The stem passes a diaphragm's movement to the ball of a paint valve. Distances are from the inner floor of the carrier that holds it.
- Carrier: 11 mm bore, floor 2.5 mm thick with a 4 mm hole.
- Below: a 10 mm carbide ball, nearest point 11.4 mm away, behind a seat with a 6.8 mm bore. Leave at least 20 mm² for flow there.
- Slack, the carrier may creep 0.5 mm toward the ball without contact. After its full 2.3 mm, the ball must have moved at least 1 mm.
- Above: a screw's end at 2.3 mm, with a slot 3 mm wide and 3.2 mm deep across it. A 4.2 mm spring in the screw presses the stem down.
- On meeting the ball the stem yields 0.3 mm, then bears solidly. It must not spin.
- Load 80 N; water-based and solvent paints. 4,000 a year.

Length is the critical size. At 10.6 mm below the floor, the tip clears the ball by about 0.8 mm, more than the 0.5 mm creep. At full travel the ball moves 2.3 − 0.8 − 0.3 = 1.2 mm.

The shank is 3.9 mm, a running fit in the 4 mm hole. It leaves 24 mm² in the seat's bore, and 80 N stresses it to only 7 MPa. The tip is flat with a 0.4 mm chamfer.

A collar 10 mm across rests on the carrier's floor. Its 2 mm thickness leaves the 0.3 mm of yield below the screw's end, where it then bears on solid metal. On top, a tab 2.8 mm wide and 3 mm high enters the slot and stops rotation. It stays clear of the slot's bottom even when the stem has yielded, and the spring presses on it.

The stem is turned from 316 stainless for the paint, the tab is milled, and the part is passivated.

The part in FreeCAD (millimetres):

```python
"""Stem."""

import math

import FreeCAD as App
import Part
from FreeCAD import Vector

BREAK = 0.4  # chamfer on turned edges
POCKET_DEPTH = 11.5
SEAT_BORE = 6.8
SEAT_T = 3
SEAT_LAND = 0.3
SEAT_GASKET_T = 0.5
BALL_D = 10
DIAPHRAGM_GAP = 1.25  # the screws squeeze the diaphragm's rim to this
SHOULDER_L = 1.55  # the jam nut, at 35 N m, squeezes fibre gasket and diaphragm together to this, and holds the washer on the stem housing's shoulder
CARRIER_T = 4.2
CARRIER_FLOOR = 2.5
STEM_D = 3.9
STEM_COLLAR_D = 10
STEM_COLLAR_T = 2
TAB_W = 2.8
TAB_H = 3
STEM_GAP = 0.8  # more than the main spring's preload, so that the slackened valve stays shut
X_SEAT = -POCKET_DEPTH - SEAT_GASKET_T - SEAT_T
X_BALL = X_SEAT + SEAT_BORE / 2 + SEAT_LAND - BALL_D / math.sqrt(2)
X_CARRIER = DIAPHRAGM_GAP - SHOULDER_L - CARRIER_T
X_STEM = X_CARRIER + CARRIER_FLOOR
STEM_L = round(X_STEM - X_BALL - BALL_D / 2 - STEM_GAP, 1)

STEM = [(STEM_D / 2 - BREAK, -STEM_L), (STEM_D / 2, BREAK - STEM_L), (STEM_D / 2, 0),
        (STEM_COLLAR_D / 2, 0), (STEM_COLLAR_D / 2, STEM_COLLAR_T + TAB_H)]

points = [Vector(x, 0, z) for x, z in [(0, -STEM_L), *STEM, (0, STEM_COLLAR_T + TAB_H)]]
profile = Part.Face(Part.makePolygon(points + points[:1]))
stem = profile.revolve(Vector(0, 0, 0), Vector(0, 0, 1), 360)

# the tab
tab_sides = [
    Part.makeBox(STEM_COLLAR_D + 1, STEM_COLLAR_D, TAB_H,
                 Vector(-(STEM_COLLAR_D + 1) / 2, y, STEM_COLLAR_T))
    for y in (-TAB_W / 2 - STEM_COLLAR_D, TAB_W / 2)
]

result = stem.cut(tab_sides).removeSplitter()
Part.show(result)
```
